Dust and water jets (IP55) must stay out where a trunking length, 92 x 27.5 mm with 3 mm corners, slides into each end of a joint's steel sleeve by hand. A plastic frame round the length leaves a space 8 mm long and 99.7 mm high, reaching 16.85 mm behind and in front of the axis, and 20.35 mm in front beyond 40.65 mm from mid-height; its long sides may bow 0.65 mm, and the sleeve's 0.8 mm rim enters the space by 2 mm. In front, the innermost 4 mm lies over an earth plate that must touch the sleeve metal to metal, and the sleeve's top and bottom walls, 2.7 mm off the length, each have a 3.5 x 13 mm slot to close, 2.5 to 6 mm from the rim and centred 2 mm forward; 10,000 a year.

The gap changes by 0.65 mm as the frame bows, and the length must still push in by hand. Solid rubber would be too stiff for that, so this is closed-cell EPDM sponge, blown in a shut mould.

The ring is 1 mm oversize on its inner and outer faces. In front and behind, 5.1 mm is squeezed into 3.1 mm, or 39%, and into 3.75 mm where the frame bows most, or 26%. Above and below, 5.85 mm goes into 3.85 mm, or 34%. The sleeve's rim bites 2 mm into the ring. A 2 mm chamfer at the entry keeps the length from catching the sponge.

The front lip is cut back level with the length's face over the innermost 3 to 4 mm. Otherwise sponge would be trapped between the earth plate and the sleeve. Two pads, 17 mm wide and 6 mm long, reach into the sleeve and cover the 13 mm slots with 2 mm to spare at each side.

The part in FreeCAD (millimetres):

```python
"""Sleeve seal. A sponge ring, at its free size. The sleeve's end bites into it, and two pads shut the slots in the sleeve's walls.

x runs outward from the ring's inner end, 2 mm inside the sleeve's rim; y runs to the back from the length's axis, z up from mid-height.
"""

import math

import FreeCAD as App
import Part
from FreeCAD import Vector

HEIGHT, DEPTH, CORNER = 92, 27.5, 3  # mates with the range's straight lengths; IEC 61439-6 leaves the section to the maker
FRONT = -DEPTH / 2
JOINT_X = 127
GLAND_END = 33
SLEEVE_L, SLEEVE_H, SLEEVE_T, SLEEVE_BACK = 184, 99, 0.8, 16.5
RAIL_FRONT, RAIL_R, RECESS_H = -20, 6, 82
FACE_IN = FRONT
FACE = FACE_IN - SLEEVE_T
FRAME_FLOOR = -16.5
FRAME_FIT = 0.35
BARB_Y = -2
SEAL_L, SEAL_BITE, SQUEEZE, PAD_L, PAD_W = 8, 2, 1, 8, 17  # sponge, squeezed by 25 to 40% once a length is in


def across(x, corners):
    """A face on the plane across the run, from its square corners, each given as y, z and radius."""
    points = [Vector(x, y, z) for y, z, _ in corners]
    arcs = []
    for i, (_, _, radius) in enumerate(corners):
        point = points[i]
        back = (points[i - 1] - point).normalize()
        ahead = (points[(i + 1) % len(points)] - point).normalize()
        middle = point + (back + ahead) * (radius * (1 - math.sqrt(0.5)))
        arcs.append((point + back * radius, middle, point + ahead * radius))
    edges = []
    for arc, following in zip(arcs, arcs[1:] + arcs[:1]):
        edges.append(Part.Arc(*arc).toShape())
        edges.append(Part.LineSegment(arc[2], following[0]).toShape())
    return Part.Face(Part.Wire(edges))


def sleeve_section(x, grow=0, floor=FACE):
    """The sleeve's outline, two round rails beside a sunk face, made larger by grow."""
    front, back = RAIL_FRONT - grow, SLEEVE_BACK + grow
    top = SLEEVE_H / 2 + grow
    sunk = floor - grow
    step = RECESS_H / 2 - grow
    rail = RAIL_R + grow
    outer, inner = min(2 * SLEEVE_T + grow, 2), max(SLEEVE_T - grow, 0.5)
    return across(x, [
        (back, -top, rail),
        (back, top, rail),
        (front, top, rail),
        (front, step, outer),
        (sunk, step, inner),
        (sunk, -step, inner),
        (front, -step, outer),
        (front, -top, rail),
    ])


def seal_relief():
    """Cuts the front lip back over the earth plate, which ends at x = land, so that no sponge lies between the plate and the sleeve."""
    land = JOINT_X - GLAND_END - SLEEVE_L / 2 + SEAL_BITE
    half = RECESS_H / 2 + 2 * SLEEVE_T
    outline = Part.makePolygon([
        Vector(0, FACE_IN, -half),
        Vector(land - SQUEEZE, FACE_IN, -half),
        Vector(land + SQUEEZE, FACE_IN + 2 * SQUEEZE, -half),
        Vector(0, FACE_IN + 2 * SQUEEZE, -half),
        Vector(0, FACE_IN, -half),
    ])
    return Part.Face(outline).extrude(Vector(0, 0, 2 * half))


seal = sleeve_section(0, FRAME_FIT + SQUEEZE, FRAME_FLOOR).extrude(Vector(SEAL_L, 0, 0))
pad_l, pad_h = PAD_L - SEAL_BITE, SLEEVE_H - SLEEVE_T
pads = Part.makeBox(pad_l, PAD_W, pad_h, Vector(-pad_l, BARB_Y - PAD_W / 2, -pad_h / 2))
seal = seal.fuse(pads).removeSplitter()

bore_y, bore_z = DEPTH / 2 - SQUEEZE, HEIGHT / 2 - SQUEEZE
front_r, back_r = CORNER + 1.5 - SQUEEZE, CORNER - SQUEEZE  # fuller under the rails
bore = across(SEAL_L, [
    (-bore_y, -bore_z, front_r),
    (bore_y, -bore_z, back_r),
    (bore_y, bore_z, back_r),
    (-bore_y, bore_z, front_r),
])
seal = seal.cut(bore.extrude(Vector(-SEAL_L - PAD_L, 0, 0))).removeSplitter()

rim = [
    e for e in seal.Edges
    if e.CenterOfMass.x > SEAL_L - 0.01
    and abs(e.CenterOfMass.y) < DEPTH / 2
    and abs(e.CenterOfMass.z) < HEIGHT / 2
]
seal = seal.makeChamfer(2 * SQUEEZE, rim)  # lead-in
seal = seal.cut(seal_relief()).removeSplitter()

result = seal
Part.show(result)
```
